Design the outer cover of a robot's wheel. It is the first thing to touch a door frame, so it must be quick to swap. Datum: wheel axis, z = 0 at the tyre's middle, z outward.

- Wheel casting: a flat ring at z = 22.8, from 58.3 to 63 mm radius, for the trim's edge. Inside it a raised ring of 50 mm radius reaches z = 28.5.
- Two M3 threads at x = ±9, y = 0, in bosses 7 mm across whose faces are at z = 30.7. The screws are 8 mm long, with button heads 5.7 mm across and 1.65 high.
- A glued badge of 0.5 mm sheet hides both screws. It is 32.6 mm wide, rounded at one end about the axis, and runs along +x to a 47.5 mm radius.

Keep everything inside z = 40, as it adds to the robot's width. We need 2,000 a year.

A thin cone sheds a door frame better than a flat disc with a sharp edge. This one rises from 61.5 mm radius on the wheel's ring to 48.8 mm at z = 34.5, and inside it clears the casting's raised ring. ABS takes scrapes and knocks, and moulding suits a 2 mm shell with details on both faces.

The middle is sunk to z = 33.2, inside a rounded rim. A plinth follows the badge's outline with 0.6 mm to spare and lifts it to z = 34.6, so the finished wheel ends at 35.1.

The two screws go in from outside, under the badge. Their wells are 6.4 mm across and 1.9 mm deep, so the 1.65 mm heads stay below it. Under each head 2 mm of plastic rests on the casting's boss. To change a trim, peel off the badge and undo two screws; the motor stays closed.

CAD program (CadQuery, mm):

```python
"""Wheel trim."""

import cadquery as cq

DRAFT = 0.6
RING_Z = 22.8
TRIM_R, TRIM_TOP_R, TRIM_Z, FACE_Z, TRIM_WALL = 61.5, 48.8, 34.5, 33.2, 2
BADGE_R = 16.3
BADGE_END_R = 47.5
PLINTH_Z = 34.6
TRIM_SCREW_X, TRIM_SEAT_Z, TRIM_WELL_D, TRIM_BOSS_D = 9, 32.7, 6.4, 7  # the trim's two screws lie under the badge


def half_section(points, rounds=()):
    """A profile of (radius, z) to be revolved about Z; rounds are (index of a corner, radius)."""
    sketch = cq.Sketch().polygon([*points, points[0]])
    for k, radius in rounds:
        corner = cq.selectors.NearestToPointSelector((*points[k], 0))
        sketch = sketch.reset().vertices(corner).fillet(radius)
    return sketch.reset()


TRIM_SPOTS = [(TRIM_SCREW_X, 0), (-TRIM_SCREW_X, 0)]
TRIM_BOSS_Z = TRIM_SEAT_Z - TRIM_WALL


def badge_plinth(more, z, height):
    width = 2 * (BADGE_R + more)
    end = cq.Workplane("XY", origin=(0, 0, z)).circle(BADGE_END_R + more).extrude(height)
    return (
        cq.Workplane("XY", origin=(0, 0, z))
        .center(TRIM_R / 2, 0)
        .slot2D(TRIM_R + width, width)
        .extrude(height)
        .intersect(end)
    )


under, slant = FACE_Z - TRIM_WALL, TRIM_WALL * 1.45
slope = (TRIM_R - TRIM_TOP_R) / (TRIM_Z - RING_Z - 0.6)
profile = half_section(
    [
        (0, under),
        (0, FACE_Z),
        (TRIM_TOP_R - 2.6, FACE_Z),
        (TRIM_TOP_R - 1.2, TRIM_Z),
        (TRIM_TOP_R, TRIM_Z),
        (TRIM_R - 0.05, RING_Z + 0.6),
        (TRIM_R, RING_Z),
        (TRIM_R - slant, RING_Z),
        (TRIM_R - slant - slope * (under - RING_Z - 0.6), under),
    ],
    [(2, 1), (3, 1), (4, 2), (8, 2)],
)
part = cq.Workplane("XZ").placeSketch(profile).revolve(360, (0, 0, 0), (0, 1, 0))
part = part.union(badge_plinth(0.6, FACE_Z - 0.5, PLINTH_Z - FACE_Z + 0.5))

posts = (
    cq.Workplane("XY", origin=(0, 0, TRIM_BOSS_Z))
    .pushPoints(TRIM_SPOTS)
    .circle((TRIM_BOSS_D + 1) / 2)
    .extrude(under + 0.5 - TRIM_BOSS_Z, taper=-DRAFT)
)
part = part.union(posts)

result = (
    part.copyWorkplane(cq.Workplane("XY", origin=(0, 0, PLINTH_Z)))
    .pushPoints(TRIM_SPOTS)
    .cboreHole(2 * 1.7, TRIM_WELL_D, PLINTH_Z - TRIM_SEAT_Z)
)
```
